Design the frame that ties a 26 mm square aluminium wing tube into a round fuselage shell, 58 mm in outside radius with a 1.6 mm wall. From the tube's centre, the shell's axis lies 13 mm lower, and two M5 bolts cross the tube fore and aft, 30 mm to each side. In a 5 g pull-up the fuselage hangs on the tube with about 420 N; when the parachute opens, its front lines pull on the bolts with about 650 N together.

The frame also holds a hatch servo (case 23 × 12 mm, lying across, screws 28 mm apart, shaft 6 mm from the case's right end), with its shaft pointing aft 22 mm above the centre and its ears 15 mm behind it. A belly fairing hangs from two M4 screws; this frame takes the front one, 28 mm ahead and 73.5 mm below. A cable loom passes 48 mm to the right and 21 mm below. An equipment tray begins 15 mm ahead of the centre. Yearly need: 150.

Two thin bulkheads joined by a sleeve make a stiff box for little material, and sintered PA12 forms it with all its seats at once. The bulkheads are 2 mm thick and the box is 30 mm deep overall, so it ends where the tray begins.

The sleeve's bore is 26.3 mm square, which leaves 0.15 mm of epoxy on each side of the tube; its walls are 1.85 mm. The M5 bolts pass through both bulkheads and the tube, so the parachute's pull reaches the tube directly. Between the bulkheads a 2 mm strip follows the roof and adds bonding area to the shell.

The servo sits in a window in the rear bulkhead, with a 7 mm boss under each ear. A 44 × 16 mm window in the front bulkhead lets its lead out. The fairing's boss stands ahead of the box on an 8 mm wide web and takes an M4 insert. The loom has a 10 mm hole.

The part in FreeCAD (millimetres):

```python
"""Spar frame. Two bulkheads with the sleeve of the carry-through between them, the latch servo's seat and the pannier's front boss.

X points to the right, Y forward, Z up. The origin is the aircraft's datum; the centre of the wing tube (carry-through) lies at (0, -142, 5).
"""

import FreeCAD as App
import Part
from FreeCAD import Vector

FORE = Vector(0, 1, 0)
UP = Vector(0, 0, 1)
CARRY = 26  # outside width of the square wing tube
JOINER_Y = -142
JOINER_Z = 5
JOINER_BOLT_X = 30
LATCH_SERVO = dict(length=23, width=12, axis=6, up=5, down=19, ears=33, holes=28, spline=5)
HULL_ROWS = [(-645, 25, 0), (-620, 29, 0), (-580, 38, 0), (-540, 47, 0), (-490, 54.5, 0), (-420, 58, 0),
             (-280, 58, -2), (-160, 58, -7), (-50, 58, -12), (65, 57, -14)]  # station, radius, height of the centre
WALL = 1.6
LINING = WALL + 0.1
FLANGE_T = 2
TAIL_Y, FRONT_Y = HULL_ROWS[0][0], HULL_ROWS[-1][0]
SPAR_FRAME_Y = -157
TRAY_FRAME_Y = -127
LATCH_Z = 27
PANNIER_SEAT = Vector(0, -114, -68.5)
LOOM_X = 48
LOOM_Z = -16
PILOT = {2.2: 1.7, 2.9: 2.3}


def around(middle, size):
    return middle - size / 2, middle + size / 2


def block(xs, ys, zs):
    """A box between pairs of limits; a single number is a size about zero."""
    limits = [v if isinstance(v, tuple) else around(0, v) for v in (xs, ys, zs)]
    return Part.makeBox(*(b - a for a, b in limits), Vector(*(a for a, _ in limits)))


def rod(diameter, start, direction, length):
    return Part.makeCylinder(diameter / 2, length, start, direction)


def hull_at(y):
    """Radius and centre height at a station, on a smooth curve through the rows."""
    k = max(i for i, row in enumerate(HULL_ROWS[:-1]) if i == 0 or row[0] <= y)
    step = HULL_ROWS[k + 1][0] - HULL_ROWS[k][0]
    t, sizes = (y - HULL_ROWS[k][0]) / step, []
    for column in (1, 2):
        rates = [(b[column] - a[column]) / (b[0] - a[0]) for a, b in zip(HULL_ROWS, HULL_ROWS[1:])]
        slopes = [rates[0], *(2 * p * q / (p + q) if p * q > 0 else 0 for p, q in zip(rates, rates[1:])), rates[-1]]
        a, b = HULL_ROWS[k][column], HULL_ROWS[k + 1][column]
        sizes.append(a + t * t * (3 - 2 * t) * (b - a) + step * t * (1 - t) * ((1 - t) * slopes[k] - t * slopes[k + 1]))
    return sizes


def hull(inset=0.0):
    """The fuselage's body; it runs a little past both ends."""
    turn = App.Rotation(Vector(-0.2, 0, -1), Vector(0, 0, 0), FORE, "ZXY")
    sections = []
    for k in range(15):
        y = TAIL_Y - 5 + (FRONT_Y - TAIL_Y + 10) * k / 14
        radius, height = hull_at(y)
        circle = Part.makeCircle(radius - inset)
        circle.Placement = App.Placement(Vector(0, y, height), turn)
        sections.append(Part.Wire(circle))
    return Part.makeLoft(sections, True, False, False, 8)


def socket_way(play, size):
    return block(600, around(JOINER_Y, size + play), around(JOINER_Z, size + play))


def flanges(region):
    """Strips along the shells' inside, by which a frame is bonded."""
    return region.cut(hull(LINING + FLANGE_T)).Solids


def pannier_boss(seat):
    """Stands through the belly, with the hole for an insert."""
    return rod(10, seat, UP, 12), rod(5, seat, UP, 9)


def servo_seat():
    """Bosses for a latch servo's ears; and its window and pilot holes."""
    middle = LATCH_SERVO["axis"] - LATCH_SERVO["length"] / 2
    ears = [Vector(x, SPAR_FRAME_Y, LATCH_Z) for x in around(middle, LATCH_SERVO["holes"])]
    room = block(around(middle, LATCH_SERVO["length"] + 0.5), around(SPAR_FRAME_Y, 18), around(LATCH_Z, LATCH_SERVO["width"] + 0.5))
    return [rod(7, p, FORE, 8) for p in ears], [room, *(rod(PILOT[2.2], p, FORE, 8) for p in ears)]


bosses, holes = servo_seat()
boss, boss_hole = pannier_boss(PANNIER_SEAT)
seat_y, seat_z = PANNIER_SEAT.y, PANNIER_SEAT.z

between = (SPAR_FRAME_Y + 1, TRAY_FRAME_Y - 1)
frame = block(130, (SPAR_FRAME_Y, SPAR_FRAME_Y + 2), 160).multiFuse([
    block(130, (TRAY_FRAME_Y - 2, TRAY_FRAME_Y), 160),
    block(130, between, around(JOINER_Z, CARRY + 4)),
    *flanges(block(130, between, (26, 80))),
]).removeSplitter()
frame = frame.cut([
    socket_way(0.3, CARRY),
    block(44, around(TRAY_FRAME_Y, 6), (21, 37)),
    *(rod(5.5, Vector(x, SPAR_FRAME_Y, JOINER_Z), FORE, 31) for x in (JOINER_BOLT_X, -JOINER_BOLT_X)),
])
frame = frame.cut(rod(10, Vector(LOOM_X, SPAR_FRAME_Y, LOOM_Z), FORE, TRAY_FRAME_Y - SPAR_FRAME_Y))
frame = frame.multiFuse([*bosses, block(8, (TRAY_FRAME_Y - 1, seat_y), (seat_z, seat_z + 12))]).removeSplitter()
frame = frame.common(hull(LINING))
frame = frame.fuse(boss)
frame = frame.cut([*holes, boss_hole]).removeSplitter()

result = frame
Part.show(result)
```
